- Gives a forklift driver's shoes grip on a flat steel floor and keeps dirt out from underfoot.
- Datum: x from the truck's centre plane, y from its front face.
- The steel floor is bounded by y = 16.5 in front, bending at R 983.5; x = -608.5 at the left; y = 549.5 at the rear; x = -155 at the right. A strip up to y = 56 runs on to x = 30. A post cuts the front left corner from about (-512, 115) to (-602, 247).
- Screw heads 14 mm wide stand on the floor at (-560, 530), (-260, 530), (-589, 270) and (-88, 36). They must stay reachable. The steel also has three 34 mm holes at x = -265, y = 110, 255 and 400.
- Two pedal feet, 160 x 56 mm, are centred at (-490, 475) and (-490, 345), and a foot switch, 110 x 70 mm, at (-490, 225). All three bolt straight to the steel.
- A driver stands on it with 1,000 N.
- 150 a year.

Sheet rubber needs no mould, which suits 150 a year. The mat is laser-cut from 4 mm sheet and glued to the steel, whose outline it follows so that no edge is left to trip on.

The pedals must stand on metal, because rubber under their feet would let the screws work loose. Windows of 170 x 66 mm leave 5 mm round each pedal. The foot switch has 1 mm. Holes of 18 mm leave the floor screws free, so floor and mat lift out together.

For grip, eleven slots 7 mm wide repeat every 19 mm and leave ribs 12 mm wide. They run from y = 92 to 500 in the open area to the right of the pedals, where the feet rest. They go right through, so one cutting pass makes them, and the steel below closes them, except over its three holes, into grooves that hold dirt beneath the sole.

The part in CadQuery (millimetres):

```python
"""Floor mat."""

import math
import cadquery as cq

HALF = 625
NOSE, BOW_R, BOW_ANGLE, CORNER_R = 100, 1000, 26, 130  # the drive end in plan: flat, bow, corner
SHELL_IN = 8
SHELL_T = 8
WALL = HALF - SHELL_IN - SHELL_T
BULKHEAD = 550
MAT_T = 4
POST_START = 535
POST_END = 245
HOOD_X = -165
FLOOR_SCREWS = [(-560, BULKHEAD - 20), (-260, BULKHEAD - 20), (20 - WALL, 270), (-88, 36)]
PEDALS = [(-490, 475), (-490, 345)]
DEAD_MAN = (-490, 225)
Z = cq.Vector(0, 0, 1)


def sin(degrees):
    return math.sin(math.radians(degrees))


def cos(degrees):
    return math.cos(math.radians(degrees))


def tan(degrees):
    return math.tan(math.radians(degrees))


BOW_LINK = (HALF - NOSE - CORNER_R - (BOW_R - CORNER_R) * sin(BOW_ANGLE)) / cos(BOW_ANGLE)


def station(length, inset):
    """The point so far along the skirt from the centre line, and so far inside it."""
    point, heading, left = cq.Vector(min(length, NOSE), 0, 0), 0, max(length - NOSE, 0)
    for run, radius in (
        (math.radians(BOW_ANGLE) * BOW_R, BOW_R),
        (BOW_LINK, 0),
        (math.radians(90 - BOW_ANGLE) * CORNER_R, CORNER_R),
        (math.inf, 0),
    ):
        step = min(left, run)
        turn = math.degrees(step / radius) if radius else 0
        chord = 2 * radius * sin(turn / 2) if radius else step
        point = point + cq.Vector(cos(heading + turn / 2), sin(heading + turn / 2), 0) * chord
        heading, left = heading + turn, left - step
    return point + cq.Vector(-sin(heading), cos(heading), 0) * inset


LINER_A, LINER_B = station(POST_START + 5, SHELL_IN + SHELL_T), cq.Vector(WALL, POST_END - 4, 0)

# floor outline
edge = SHELL_IN + SHELL_T + 0.5
bow_x = NOSE + (BOW_R - edge) * tan(BOW_ANGLE / 2)
bow_end = station(560, edge)
mat = (
    cq.Workplane("XY")
    .polyline([
        (30, edge),
        (-bow_x, edge),
        (-bow_end.x, bow_end.y),
        (edge - HALF, 230),
        (edge - HALF, BULKHEAD - 0.5),
        (HOOD_X + 10, BULKHEAD - 0.5),
        (HOOD_X + 10, 56),
        (30, 56),
    ])
    .close()
    .extrude(MAT_T)
)
mat = mat.edges("|Z").edges(cq.selectors.NearestToPointSelector((-bow_x, edge, MAT_T / 2))).fillet(BOW_R - edge)
mat = mat.edges("|Z").edges(cq.selectors.NearestToPointSelector((HOOD_X + 10, 56, MAT_T / 2))).fillet(60)

# post corner
along = (LINER_B - LINER_A).normalized()
inward = Z.cross(along) * (SHELL_T + 1)
a = LINER_A + inward - along * 40
b = LINER_B + inward + along * 40
mat = mat.cut(
    cq.Workplane("XY").polyline([(-a.x, a.y), (-b.x, b.y), (-700, 60)]).close().extrude(MAT_T)
)

mat = mat.cut(cq.Workplane("XY").pushPoints(FLOOR_SCREWS).circle(18 / 2).extrude(MAT_T))

for centres, width, height in ((PEDALS, 170, 66), ([DEAD_MAN], 112, 72)):
    mat = mat.cut(
        cq.Workplane("XY").pushPoints(centres).rect(width, height).extrude(MAT_T).edges("|Z").fillet(8)
    )

# grooves between the ribs
groove = (
    cq.Workplane("XY")
    .polyline([(-396, 92), (-389, 92), (-359, 500), (-366, 500)])
    .close()
    .extrude(MAT_T)
    .edges("|Z")
    .fillet(2)
)
for k in range(11):
    mat = mat.cut(groove.translate((19 * k, 0, 0)))

result = mat
```
